- Soft face of a small relief valve in a vacuum pump's exhaust filter.
- Carrier: a flat metal disc, 19.5 mm across, with a 7 mm hub through the middle. The seal is fixed to it for good.
- Seat: a raised metal edge, 17 to 17.6 mm in diameter, flat within about 0.01 mm.
- Closing force: 10.7 N, plus 1.07 N for each millimetre of seal thickness. It should come to 11.2 to 12.3 N.
- Must close tight again after opening.
- Warm mineral oil mist, up to 80 °C, for years.
- Needed: 2,000 a year.

So little force must still make the rubber follow the edge all round. On a land 0.3 mm wide, 11.7 N gives about 0.7 MPa. I choose FKM of 55 Shore A, softer than common seal rubber, and expect the edge to bite 0.05 to 0.1 mm. That is several times the edge's error of flatness, though tightness has to be tested. FKM also stands the oil at 80 °C.

The force allows 0.5 to 1.5 mm of thickness. At 1 mm the bite is a tenth of the sheet, so the metal behind is not felt.

A flat ring can be die cut from sheet. It covers the whole carrier at 19.5 mm, about 1 mm beyond the edge, and its 7.2 mm bore slips over the hub, which centres it for bonding.

The model, in CadQuery:

```python
"""Valve seal."""

import cadquery as cq

DISC_D = 19.5
DISC_SEAL_T = 1
DISC_SEAL_BORE = 7.2
outside = DISC_D
bore = DISC_SEAL_BORE
height = DISC_SEAL_T

result = cq.Workplane("XY").circle(outside / 2).circle(bore / 2).extrude(height)
```
